A corrugated hose carries a camera lead along a robot arm and ends at the last wrist link. A bracket must hold the hose's end fitting there.

- Mounting face on the wrist: a flat pad of 54 x 14 mm with round ends, and two M4 threads 40 mm apart, 6 mm deep.
- The hose runs parallel to the pad, square to the line through the threads and midway between them.
- Fitting: M28 x 1.5 thread, 18 mm long, with a 38 mm collar on one side. A 34 mm cap nut on the other side needs at least 6 mm of thread.
- Hose axis: no more than 25 mm above the pad.
- Pull along the hose: up to 50 N, in both directions, as the wrist turns.
- Keep it light and without sharp edges beside people.
- Quantity: 100 a year.

The pull is small and the number low, so I sinter the bracket in PA12 and need no tool for its shape: a ring on a short stem and a foot.

The ring's bore is 28.4 mm, which the M28 thread passes freely. It is 11 mm wide, so 7 mm of thread is left for the cap nut; collar and nut then clamp the ring between them. Its axis is 21 mm above the pad, which leaves 2 mm under the 38 mm collar.

The foot is 52 x 10.5 x 5 mm and stays within the pad. It lies 0.25 mm behind each face of the ring, so collar and nut bear on the ring alone. A pull of 50 N at 21 mm tries to tip it over its edge, 5.25 mm from the screws: about 200 N, shared by two M4.

The screws stand close to the ring, so 8 mm ways for their heads are cut into its flanks. That thins the 4.5 mm wall to 1.8 mm in the middle of its width, but not at its faces.

The bracket sits beside people, and the plain shape would leave all its edges sharp. So the free outer edges of ring and foot are rounded by 1 mm, and those of the ways by 0.5 mm. The ring's faces stay flat out to 35.4 mm, so the 34 mm cap nut still bears fully.

The part in FreeCAD (millimetres):

```python
"""End clamp."""

import FreeCAD as App
import Part
from FreeCAD import Vector

GLAND_HOLE = 28.4
CLAMP_PITCH = 40
CLAMP_W = 14
CLAMP_FOOT = 5
SHORT_CLAMP = 21
END_CLAMP_W = 11  # width of the ring, along the hose
END_FOOT_W = 10.5  # the foot lies behind the ring's faces
EDGE, WAY_EDGE = 1, 0.5  # roundings of ring and foot, and of the screw heads' ways
CLEAR = {2.5: 2.9, 3: 3.4, 4: 4.5, 5: 5.5, 6: 6.6, 8: 9, 12: 13}
UP, TO_Y = Vector(0, 0, 1), Vector(0, 1, 0)


def slot(length, width, height):
    """An upright block with round ends, standing on z = 0."""
    r = width / 2
    x = length / 2 - r
    outline = Part.Wire([
        Part.LineSegment(Vector(-x, -r, 0), Vector(x, -r, 0)).toShape(),
        Part.Arc(Vector(x, -r, 0), Vector(x + r, 0, 0), Vector(x, r, 0)).toShape(),
        Part.LineSegment(Vector(x, r, 0), Vector(-x, r, 0)).toShape(),
        Part.Arc(Vector(-x, r, 0), Vector(-x - r, 0, 0), Vector(-x, -r, 0)).toShape(),
    ])
    return Part.Face(outline).extrude(Vector(0, 0, height))


# Foot and stem
foot = slot(CLAMP_PITCH + CLAMP_W - 2, END_FOOT_W, CLAMP_FOOT)
foot = foot.makeFillet(EDGE, [e for e in foot.Edges if e.CenterOfMass.z > CLAMP_FOOT - 0.01])
stem = slot(20, END_FOOT_W - 1, SHORT_CLAMP)

# Ring, with its seam turned down into the foot
body = Part.makeCylinder((GLAND_HOLE + 9) / 2, END_CLAMP_W, Vector(0, -END_CLAMP_W / 2, SHORT_CLAMP), TO_Y)
body = body.makeFillet(EDGE, [e for e in body.Edges if abs(e.CenterOfMass.y) > END_CLAMP_W / 2 - 0.01])
body.rotate(Vector(0, 0, SHORT_CLAMP), TO_Y, 90)
passage = Part.makeCylinder(GLAND_HOLE / 2, END_CLAMP_W + 2, Vector(0, -END_CLAMP_W / 2 - 1, SHORT_CLAMP), TO_Y)

clamp = foot.fuse(stem).fuse(body).cut(passage)

# Clamp screws
bore = Part.makeCylinder(CLEAR[4] / 2, CLAMP_FOOT + 2, Vector(CLAMP_PITCH / 2, 0, -1))
way = Part.makeCylinder(4, 2 * SHORT_CLAMP, Vector(CLAMP_PITCH / 2, 0, CLAMP_FOOT))  # the screw heads' way in
for angle in (0, 180):
    clamp = clamp.cut(bore.rotated(Vector(0, 0, 0), UP, angle))
    clamp = clamp.cut(way.rotated(Vector(0, 0, 0), UP, angle))
clamp = clamp.removeSplitter()

# The ways' edges are the only curved ones over 1 mm above the foot that lie within 4 mm of the ring's middle; its own roundings end at 4.5 mm
way_edges = [
    e for e in clamp.Edges
    if not isinstance(e.Curve, (Part.Line, Part.LineSegment))
    and abs(e.CenterOfMass.y) < 4
    and e.CenterOfMass.z > CLAMP_FOOT + 1
]
result = clamp.makeFillet(WAY_EDGE, way_edges)
Part.show(result)
```
